This is the nose of an indoor transport robot: it hides the front frame, takes knocks from people and carts, and leaves two cameras and a safety scanner a clear view. Measured from the robot's centreline (x), forward from the seam with the side panels (y) and up from the floor (z), the panels' faces lie at x ±295 and lean in by 20° above z 340, a rim at x ±297 runs above them from z 381 to 413, fixing points for bosses glued into the cover lie at x ±274, z 235 and 315 on the seam, the deck's underside at z 414 reaching forward to y 57, over a bar 480 wide at y 4 to 34, rubber-topped frame horns at x ±206 under the roof, and rubber pads at x ±190, z 119 with faces at y 133. The lenses end at y 168 on lines x ±120, z 248, and each needs a flat pane; the scanner's head tops out at z 131 around y 180, a mounting plate 168 wide stands up to z 123 at y 128 to 132, the bumper's front is at y 240, its top at z 104 and its rear ends at y 95, and 50 covers are needed a year.

The brief asks for a large, tough, rounded shell in small numbers. ABS vacuum-formed into a hollow tool gives this at low tooling cost; sheet metal would not take the double curve.

- **Wall and draft:** 3 mm mean wall, sides drafted 1.5°, hollow edges with 4 and 5 mm radii so that the sheet doesn't thin sharply.
- **Shape:** the nose is bowed to 650 in plan and reaches y 221, 19 behind the bumper's front. The top at z 413 slips under the deck.
- **Scanner slot:** the chin is stepped back at z 133, 2 above the head. Behind it a skirt hangs to z 107, and its inner face squeezes the pads by 1 mm, so a push goes into the frame.
- **Windows:** each pocket has a flat floor turned 6° outward and 8° up, with a ledge for the pane. The opening is cut straight along y through the slanted floor, so the ledge narrows from 13 mm at the lower inner corner to 7 at the upper outer one, where the root's radius leaves about 3.5 flat; the pane's tape must be cut to the opening's edge.
- **Trimming:** a router cuts the openings, so the deck hatch and the 174 mm notch for the mounting plate have 8 mm corners.

CAD program (build123d, mm):

```python
"""Front cover. The nose points to -y and the seam lies at y = -168, so the brief's y is -168 minus the program's."""

import math
from functools import cache
from build123d import *

HEIGHT = 420
HALF = 295  # side panels, from the middle
SILL = 45  # lower edge of covers and frame
SEAM_F = -168
CREASE, SHOULDER = 340, 20  # above this height the sides lean in by this angle
RIM_X, RIM_LOW, RIM_TOP, RIM_R = 297, 381, 413, 23
WALL = 3
GATHER = 0.7
DRAFT, SHOULDER_DRAFT = 1.5, 2.4  # so that the covers leave their tools
FORM_PAST, FORM_LOW = 15, 22  # the formed shell before it is trimmed
NOSE_Y, NOSE_Z, NOSE_R, NOSE_BOW, BROW_R = -389, 190, 500, 650, 50
NOSE_HALF, NOSE_CORNER = 289.5, 12
CAP_LOW, CAP_CORNER = 378, 6  # where the rounded top of the covers begins
CHIN_Y, CHIN_Z, SKIRT_Z = -303, 133, 107  # slot above the bumper
CHEEK_Y, CHEEK_Z, CHEEK_R, CHEEK_STEP = -261, 140, 335, 40  # curved step in the nose's sides
HATCH_X = 245
HATCH_F = -208
EYE_X, EYE_Y, EYE_Z = 120, -346, 248  # camera axis on the floor of its pocket
EYE_YAW, EYE_LEAN, EYE_TAPER = 6, 8, 12
EYE = [(54, 191), (203, 213), (212, 300), (61, 288)]  # pocket's corners (x, z)
EYE_CORNERS = [27, 19, 17, 23]
EYE_LEDGE = 10.5
LIP = 5
SLOPE_Z = 275
ROOT, POCKET_ROOT = 5, 4  # radii in the hollow edges of the formed covers
ROUTED_R = 8  # corners that the router leaves
FRONT_Y = -296
UPSTAND_X, UPSTAND_Z, UPSTAND_GAP = 84, 123, 3  # the mounting plate stands up into a notch of the nose, so that its screws are driven through the scanner's slot


def tan(degrees):
    return math.tan(math.radians(degrees))


def sin(degrees):
    return math.sin(math.radians(degrees))


def cos(degrees):
    return math.cos(math.radians(degrees))


def rounded(points, radii):
    """A polygon with rounded corners; one radius for all, or one for each."""
    radii = radii if isinstance(radii, (list, tuple)) else [radii] * len(points)
    face = Face(Wire.make_polygon(points))
    if face.normal_at().Z < 0:
        face = Face(Wire.make_polygon(points[::-1]))
    for point, radius in zip(points, radii):
        if radius:
            face = face.fillet_2d(radius, [face.vertices().sort_by_distance(point)[0]])
    return face


def span(u0, u1, v0, v1, radius=0):
    """A rectangle between two pairs of limits."""
    return rounded([(u0, v0), (u1, v0), (u1, v1), (u0, v1)], radius)


def at_x(x):
    """Sketch plane with y and z as its axes; it extrudes toward +x."""
    return Plane.YZ.offset(x)


def at_y(y):
    """Sketch plane with x and z as its axes; it extrudes toward -y."""
    return Plane.XZ.offset(-y)


def at_z(z):
    return Plane.XY.offset(z)


def eased(t, gather=GATHER):
    """How much an inside radius differs from the outside one; the sheet gathers a little in tight edges."""
    return t * gather


def plan(seam, reach, bow, half, corner, draft=DRAFT):
    """A cover from above: drafted sides, two corners and a bowed end, left long past the seam."""
    way, inner = math.copysign(1, reach - seam), bow - corner
    middle = reach - way * bow
    side = (half - corner / cos(draft) + way * (seam - middle) * tan(draft)) * cos(draft)
    angle = math.degrees(math.asin(side / inner)) - draft
    cx, cy = inner * sin(angle), middle + way * inner * cos(angle)
    turn = [(cx + corner * sin(a), cy + way * corner * cos(a)) for a in (90 - draft, (90 - draft + angle) / 2, angle)]
    right = [(half + 2 * FORM_PAST * tan(draft), seam - 2 * way * FORM_PAST), *turn]
    left = [(-x, y) for x, y in right]
    return Face(Wire([
        Edge.make_line(*right[:2]), Edge.make_three_point_arc(*right[1:]), Edge.make_three_point_arc(right[3], (0, reach), left[3]),
        Edge.make_three_point_arc(*left[:0:-1]), Edge.make_line(left[1], left[0]), Edge.make_line(left[0], right[0])]))


def roll_over(radius, z, t):
    """How far a round top edge stands out from where it leaves the flat top."""
    return math.sqrt(max((radius - t) ** 2 - max(z - RIM_TOP + radius, 0) ** 2, 0))


def nose_reach(z, t):
    centre, rise = NOSE_Y + NOSE_R, RIM_TOP - BROW_R - NOSE_Z
    if z - NOSE_Z < rise * (NOSE_R - t) / (NOSE_R - BROW_R):
        return centre - math.sqrt((NOSE_R - t) ** 2 - (z - NOSE_Z) ** 2)
    return centre - math.sqrt((NOSE_R - BROW_R) ** 2 - rise ** 2) - roll_over(BROW_R, z, t)


def crown(seam, reach, centre, t):
    """The rounded top of a cover, lofted through plans that tip a little for draft."""
    with BuildPart() as top:
        for angle in range(0, 91, 10):
            z = CAP_LOW + (RIM_TOP - t - CAP_LOW) * sin(angle)
            y, out = reach(z, t), roll_over(RIM_R, z, t)
            tip = math.copysign(DRAFT * sin(angle), -y)
            with BuildSketch(Plane(Pos(0, seam, z) * Rot(tip, 0, 0) * Pos(0, -seam, 0))):
                add(plan(seam, y, abs(y - centre), RIM_X - RIM_R + out, CAP_CORNER + out))
        loft()
    return top.part


def scoop(floor, corners, radii, taper, t):
    """A pocket with a flat, slanted floor and walls that open along y."""
    way = math.copysign(1, floor.z_dir.Y)
    with BuildPart() as pocket:
        for out in (-40, 70):
            with BuildSketch(at_y(floor.origin.Y + way * out)):
                add(rounded(corners, radii))
                offset(amount=out * tan(taper) + t / cos(taper))
        loft()
        split(bisect_by=floor.offset(-t))
        fillet(pocket.faces().filter_by(floor)[0].edges(), POCKET_ROOT + t)
    return pocket.part


def eye_floor(side):
    normal = Vector(side * tan(EYE_YAW), -1, tan(EYE_LEAN))
    return Plane((side * EYE_X, EYE_Y, EYE_Z), x_dir=(1, side * tan(EYE_YAW), 0), z_dir=normal)


def eye_corners(side):
    return [(side * x, z) for x, z in EYE]


def rim_of(part, pocket):
    """The edges where a pocket breaks through the skin."""
    faces = [f for f in part.faces() if len(f.inner_wires()) > 0]
    return [e for f in faces for w in f.inner_wires() if pocket.distance_to(w.edges()[0] @ 0.5) < 0.01 for e in w.edges()]


@cache
def front_body(t):
    axis = NOSE_Y + NOSE_BOW
    past = SEAM_F + 2 * FORM_PAST
    with BuildPart() as body:
        with BuildSketch(at_x(0)):
            with BuildLine():
                bow = ThreePointArc(*[(nose_reach(z, t), z) for z in (0, NOSE_Z, CAP_LOW)])
                Polyline(bow @ 1, (axis, CAP_LOW), (axis, 0), bow @ 0)
            make_face()
        revolve(axis=Axis((0, axis, 0), (0, 0, 1)))
        with BuildSketch():
            Polygon(*[(s * (NOSE_HALF - t + (y - SEAM_F) * tan(DRAFT)), y) for s, y in ((1, past), (-1, past), (-1, -HEIGHT), (1, -HEIGHT))], align=None)
        extrude(amount=HEIGHT, mode=Mode.INTERSECT)
        fillet([e for e in body.edges() if e.bounding_box().size.Z > NOSE_Z and abs(e.center().X) > 1 and e.center().Y < SEAM_F], NOSE_CORNER - t)
        with BuildPart() as cheeks:  # the side stands out behind a curved step
            for x in (NOSE_HALF - 12, HALF + 4):
                grow = (HALF - 2 - x) * tan(CHEEK_STEP) - t / cos(CHEEK_STEP)
                with BuildSketch(at_x(x)):
                    with Locations((CHEEK_Y + CHEEK_R, CHEEK_Z)):
                        Circle(CHEEK_R + grow)
                    add(span(CHEEK_Y - grow, past, 0, CHEEK_Z))
                    add(span(-HEIGHT, past, 0, CAP_LOW - 3), mode=Mode.INTERSECT)
            loft()
            split(bisect_by=Plane((HALF - t, SEAM_F, 0), z_dir=(-1, tan(DRAFT), 0)))
            mirror(about=Plane.YZ)
        flank = lambda p: abs(abs(p.X) - NOSE_HALF + t - (p.Y - SEAM_F) * tan(DRAFT)) < 0.01
        fillet([e for e in body.edges() if flank(e @ 0.5) and (e @ 0.5).Y > CHEEK_Y - 10 and 1 < (e @ 0.5).Z < CREASE and (e @ 0.5).Y < SEAM_F], ROOT + t)
        add(crown(SEAM_F, nose_reach, axis, t))
        with BuildPart(mode=Mode.SUBTRACT):  # groove under the rim
            run = tan(SHOULDER_DRAFT)
            lean = lambda z: HALF - t / cos(SHOULDER) - (z - CREASE) * tan(SHOULDER) + 3 * FORM_PAST * run
            top = RIM_LOW + t - 3 * FORM_PAST * tan(DRAFT)
            with BuildSketch(at_y(SEAM_F + 3 * FORM_PAST)):
                add(rounded([(lean(top), top), (lean(SLOPE_Z), top), (lean(SLOPE_Z), SLOPE_Z)], [ROOT + t, 0, 0]))
            extrude(amount=250, dir=(-run, -1, tan(DRAFT)))
            mirror(about=Plane.YZ)
        for side in (1, -1):
            eaves = body.faces().filter_by(GeomType.PLANE).sort_by_distance((side * (RIM_X - 6), SEAM_F, RIM_LOW + t))[0]
            fillet(eaves.edges().sort_by_distance((side * HEIGHT, CHEEK_Y + 40, RIM_LOW))[0], LIP - t)
        with BuildSketch(at_x(0)):  # slot for the scanner's beam under the chin
            add(rounded([(CHIN_Y + t, 0), (CHIN_Y + t, CHIN_Z + t), (CHIN_Y - 100, CHIN_Z + t + 100 * tan(DRAFT)), (CHIN_Y - 100, 0)], [0, ROOT + t, 0, 0]))
        extrude(amount=HALF + 10, both=True, mode=Mode.SUBTRACT)
        chin = body.faces().filter_by(GeomType.PLANE).sort_by_distance((0, CHIN_Y - 40, CHIN_Z))[0]
        fillet([e for e in chin.edges() if e.length < 2 * NOSE_HALF - 50 or e.geom_type != GeomType.LINE], LIP - eased(t))
        for side in (1, -1):
            pocket = scoop(eye_floor(side), eye_corners(side), EYE_CORNERS, EYE_TAPER, t)
            add(pocket, mode=Mode.SUBTRACT)
            fillet(rim_of(body.part, pocket), LIP - eased(t))
        split(bisect_by=Plane((0, SEAM_F, FORM_LOW + t), z_dir=(0, tan(2 * DRAFT), 1)))
    return body.part


@cache
def make_front_cover():
    with BuildPart() as cover:
        add(front_body(0))
        add(front_body(WALL), mode=Mode.SUBTRACT)
        with BuildSketch(at_x(0)):
            add(rounded([(SEAM_F, SILL), (SEAM_F, HEIGHT), (-HEIGHT, HEIGHT), (-HEIGHT, SKIRT_Z), (CHEEK_Y, SKIRT_Z), (CHEEK_Y, SILL)], 0))
        extrude(amount=HALF + 10, both=True, mode=Mode.INTERSECT)
        with BuildSketch(at_z(RIM_LOW + 15)):
            add(span(-HATCH_X, HATCH_X, HATCH_F, 0, ROUTED_R))
        extrude(amount=30, mode=Mode.SUBTRACT)
        for side in (1, -1):
            with BuildSketch(at_y(EYE_Y + 30)):
                add(rounded(eye_corners(side), EYE_CORNERS))
                offset(amount=-EYE_LEDGE)
            extrude(amount=60, mode=Mode.SUBTRACT)
        with BuildSketch(at_y(FRONT_Y)):  # notch for the mounting plate
            add(span(-UPSTAND_X - UPSTAND_GAP, UPSTAND_X + UPSTAND_GAP, SKIRT_Z - 3 * ROUTED_R, UPSTAND_Z + UPSTAND_GAP, ROUTED_R))
        extrude(amount=10, mode=Mode.SUBTRACT)
    return cover.part


result = make_front_cover()
```
